Two round holes in the front of a robot's aluminium torso each need a plug that keeps out dust and oil mist and stays put for years of jerky motion at 5 to 40 °C, which makes 600 plugs a year. Each hole is 34 mm across, in a wall only 7.5 mm deep at its thinnest, and opens in a flat spot face of 43 mm cut 2.5 mm below the front line of a drum of 118 mm radius. The drum has that radius at its middle and tapers by 1.3° to each side; the holes lie 35 mm out, where it is 117.2 mm and the spot face 1.7 mm deep. No load acts on it beyond its own weight and a careless hand.

Nothing loads this plug, so it can be pressed in without screws. Acetal turns cleanly from rod and gives enough to go into the aluminium without scoring it.

The stem is 34.08 mm in a 34 mm hole and 7 mm long, which keeps it within the wall. A 1 mm chamfer starts it straight. Acetal creeps, so the press fit alone would loosen with time. A groove 2 mm wide, with its floor at 31.5 mm, therefore holds an O-ring of 1.5 mm cord. The hole leaves it 1.25 mm, a squeeze of 17 %, which goes on holding and sealing the cap.

The head is 42 mm across, with 0.5 mm of gap to the spot face's wall at the sides. Above and below the hole the drum curves away, which leaves the flat only 39.8 mm high. There the head overhangs it by 1.1 mm, with about 0.2 mm of air under its edge; the O-ring seals behind that. At 4 mm high the head stands 1.5 mm proud of the front line at the drum's middle, and 2.3 mm proud of the drum at the hole.

CAD program (FreeCAD, mm):

```python
"""Chest cap."""

import FreeCAD as App
import Part
from FreeCAD import Vector

CHEST_CAP = 42
CHEST_HOLE = 34
# an O-ring holds each cap when its press fit has crept
CHEST_RING_BORE = 31.5
CHEST_RING_GROOVE = 2
CHEST_RING_AT = -3


def band(bore, outside, low, high):
    """A plain ring."""
    base = Vector(0, 0, low)
    return Part.makeCylinder(outside / 2, high - low, base).cut(Part.makeCylinder(bore / 2, high - low, base))


stem = CHEST_HOLE / 2 + 0.04
cap = Part.makeCylinder(stem, 7, Vector(0, 0, -7)).fuse(Part.makeCylinder(CHEST_CAP / 2, 4)).removeSplitter()

# The rims of the stem's bottom and the cap's top
rims = [e for e in cap.Edges if abs(e.CenterOfMass.z + 7) < 0.01 or abs(e.CenterOfMass.z - 4) < 0.01]
cap = cap.makeChamfer(1, rims)

cap = cap.cut(band(CHEST_RING_BORE, CHEST_CAP, CHEST_RING_AT - CHEST_RING_GROOVE / 2, CHEST_RING_AT + CHEST_RING_GROOVE / 2))

result = cap
Part.show(result)
```
